We need the small gear that rolls a drone's camera arch. It sits on a servo and drives a toothed acetal rim fixed to the arch. The rim is module 1 with a 20° pressure angle, 276 teeth to the full circle and 8 mm wide. Its tooth gaps are cut 0.1 mm wide of nominal. The servo can be mounted at whatever centre distance you choose, and shifts 0.3 mm either way on its screws to set the mesh.

The servo turns at 857°/s unloaded and gives 0.3 N m for long periods. The arch must reach 100°/s, with 2 N m lasting and 5 N m at peak. Play shows in the picture, so keep it small.

The servo's horn is a 20 mm aluminium disc, 3 mm thick, with a 6 mm centre spigot that stands 3 mm proud. It has four M2.5 threads on a 13 mm circle; screws are 8 mm long. Only 30 a year are needed, for use outdoors in damp air.

Two limits bracket the tooth count. For 100°/s the ratio can't exceed 857 / 100 = 8.57, so at least 33 teeth. For 2 N m lasting it must be at least 2 / 0.3 = 6.67, so at most 41. I choose 36: the ratio is 7.67, which gives 112°/s unloaded and 2.3 N m.

At 5 N m the tooth force is 5 / 0.138 = 36 N. A 5 mm face width sees about 36 / (5 × 1 × 0.38) = 19 MPa, little for 6061-T6. The rim's 8 mm leaves room for side error. An 8 mm screw through 5 mm also uses the horn's full 3 mm of thread.

A 6 mm bore centres the gear on the spigot, and four 2.9 mm holes take the screws. Bore and blank rim are milled in one set-up, so the teeth, hobbed afterwards, run true to the horn. The tooth gaps are cut 0.1 mm wide of nominal, like the rim's. At the nominal centre distance of (276 + 36) / 2 = 156 mm the two together leave 0.2 mm of play, which is 0.08° at the arch. To keep it smaller, shift the servo toward the rim at assembly, only so far that the mesh still runs free over the whole roll range.

The model, in CadQuery:

```python
"""Roll pinion."""

import math
import cadquery as cq

M25_CLEAR = 2.9
MODULE = 1
BACKLASH = 0.1
PINION_TEETH = 36
PINION_T = 5
HORN_PCD = 13
HORN_PILOT = 6


def polar(radius, angle):
    c, s = math.cos(math.radians(angle)), math.sin(math.radians(angle))
    return (radius * c, radius * s)


def tooth_gaps(teeth, thickness):
    """Gaps of a 20 degree involute gear, one centred between each pair of teeth."""
    pitch_r, pressure = MODULE * teeth / 2, math.radians(20)
    radii = (pitch_r - 1.25 * MODULE, pitch_r, pitch_r + 1.2 * MODULE)
    rolls = [math.acos(min(1, pitch_r * math.cos(pressure) / r)) for r in radii]
    at_pitch = (math.pi * MODULE / 2 + BACKLASH) / (2 * pitch_r) - math.tan(pressure) + pressure
    flank = [polar(r, math.degrees(at_pitch + math.tan(a) - a)) for r, a in zip(radii, rolls)]
    other = [(x, -y) for x, y in flank]
    gap = (
        cq.Workplane("XY")
        .moveTo(*flank[0])
        .threePointArc(flank[1], flank[2])
        .lineTo(*other[2])
        .threePointArc(other[1], other[0])
        .close()
        .extrude(thickness)
    )
    return cq.Workplane("XY").polarArray(0, 180 / teeth, 360, teeth).eachpoint(gap.val())


def horn_disc(diameter, thickness):
    """A disc that seats on a servo horn: pilot and four screws."""
    return (
        cq.Workplane("XY")
        .circle(diameter / 2)
        .circle(HORN_PILOT / 2)
        .polarArray(HORN_PCD / 2, 0, 360, 4)
        .circle(M25_CLEAR / 2)
        .extrude(thickness)
    )


pinion = horn_disc(MODULE * (PINION_TEETH + 2), PINION_T)
pinion = pinion.cut(tooth_gaps(PINION_TEETH, PINION_T))

result = pinion
```
